Copper posts carry heating current through the earthed floor of a vacuum chamber. They stand in pairs, and each pair needs one part under the floor that keeps the live nuts off the steel and stops both posts turning.

From the middle between the posts, at the floor's underside:
- The posts are 20 across, at 80 left and right, in floor holes of 26. Each has a flat 9 from its axis, facing right on both.
- On each post, below the floor, a nut draws up a disc spring. The spring's rim, 38 to 40 across, presses upward with 1 kN all the time.
- Posts, nuts and springs carry up to 8 V. Cables pull on the posts 36 from their axes.
- At one of the two pairs, a sensor's nut, 37 over its corners, stands 28 outward and 34 to the side of each post.

The place is dry air at up to 60 °C. Two go in each machine, so 60 a year.

One strip across both posts does both jobs. Each post passes through a D-shaped hole, 20.2 across with its flat 9.05 from the centre, so the post's own flat keys it. The strip can't turn either, because the other post holds it.

G10 glass-epoxy insulates and stays stiff under steady load. The spring's rim presses on it with 1000 N / 122 mm² = 8 MPa, under which PTFE would creep.

The strip is 42 wide with round ends, so it covers the 40 mm spring with 1 to spare and still clears the sensor's nut by over 4. At 4 thick, the surface path from spring to floor round the edge is 1 + 4 = 5 mm. The shortest path runs over the top face, from the post to the edge of the floor's hole: 13 - 10.1 = 2.9 mm, still ample for 8 V.

It is a flat outline, routed from sheet. Both holes are cut in one set-up, because their flats must lie parallel for the posts to line up.

The model, in OpenSCAD:

```openscad
// Insulating bar. Backs the nuts of two electrodes, and keeps both from turning by the flats on their shanks.
// z = 0 is its lower face, on which the springs press; its upper face, at z = 4, lies on the floor's underside.

$fn = 96;

PILOT_PLAY = 0.05;
ELECTRODE_X = 80;
ELECTRODE_D = 20;
KEY_BAR_W = 42;
KEY_BAR_T = 4;
KEY_FLAT = 9;

module slot(length, width) {
    hull()
        for (x = [-length / 2, length / 2])
            translate([x, 0])
                circle(d = width);
}

// Round hole with a flat on its +x side
module key_hole() {
    difference() {
        circle(r = ELECTRODE_D / 2 + 0.1);
        translate([KEY_FLAT + PILOT_PLAY, -ELECTRODE_D / 2])
            square([2, ELECTRODE_D]);
    }
}

module bar() {
    linear_extrude(height = KEY_BAR_T)
        difference() {
            slot(2 * ELECTRODE_X, KEY_BAR_W);
            for (x = [-ELECTRODE_X, ELECTRODE_X])
                translate([x, 0])
                    key_hole();
        }
}

bar();
```
